- What it does: anchors the fixed end of a gas spring that balances a hood. One on each side of the cabinet, 240 a year.
- Datum: the outer face of an aluminium side plate, at an M4 tapped hole.
- The spring's eye is 6 mm thick with a 6.1 mm bore. Its middle plane lies 10.7 mm out from the datum.
- An M4 screw with a 9 mm washer goes in from outside and runs through to the plate.
- The spring pushes with 50 N, square to the pin, and its eye turns about 8° as the hood opens.
- The eye must stay free to turn when the screw is tight.
- Dry indoor air; no greasing in service.

A plain screw through the eye would either pinch it or work loose as it turns. I use a stepped pin, turned from stainless bar, that the screw clamps solidly to the plate while the eye runs on a journal.

The journal is 5.98 mm in diameter and 6.4 mm long. The 6 mm eye keeps 0.2 mm on each side under the washer when the screw is tightened to 1.5 N m.

The spring pushes 10.7 mm from the plate, a moment of 0.54 N m. A 14 mm foot spreads it: at its edge that is only 77 N, far below the screw's clamp. A 2 mm cone narrows the foot to a 10 mm shoulder beside the eye.

The bore is 4.2 mm, close to the M4 screw, because the journal's wall is only 0.9 mm. At its root, 50 N × 3.2 mm on a section modulus of 16 mm³ gives 10 MPa.

The screw's clamp loads the journal far more. At 1.5 N m it is about 1.9 kN: 130 MPa on the journal's 14 mm², and 190 MPa on the 10 mm² that bear on the washer. An M4's usual 3 N m would double both, past the 240 MPa or so at which annealed 303 bar yields, so 1.5 N m is the limit.

The model, in build123d:

```python
"""Strut foot pin."""

from build123d import *

SIDE_X, SIDE_T = 281, 8
STRUT_X = 299.7
STRUT_EYE_T = 6
STUD_D = 14
STUD_BORE = 4.2


def turned(*outline):
    """A round piece from its (radius, height) outline."""
    with BuildPart(mode=Mode.PRIVATE) as part:
        with BuildSketch(Plane.XZ):
            Polygon(*outline, align=None)
        revolve(axis=Axis.Z)
    return part.part


STUD_END = STRUT_X + STRUT_EYE_T / 2 + 0.2
OUT = SIDE_X + SIDE_T
start = OUT

end, r, bore, journal = STUD_END - start, STUD_D / 2, STUD_BORE / 2, 2.99
shoulder = end - STRUT_EYE_T - 0.4

result = turned((bore, 0), (r - 0.3, 0), (r, 0.3), (r, shoulder - 2), (r - 2, shoulder), (journal, shoulder), (journal, end - 0.2), (journal - 0.2, end), (bore, end))
```
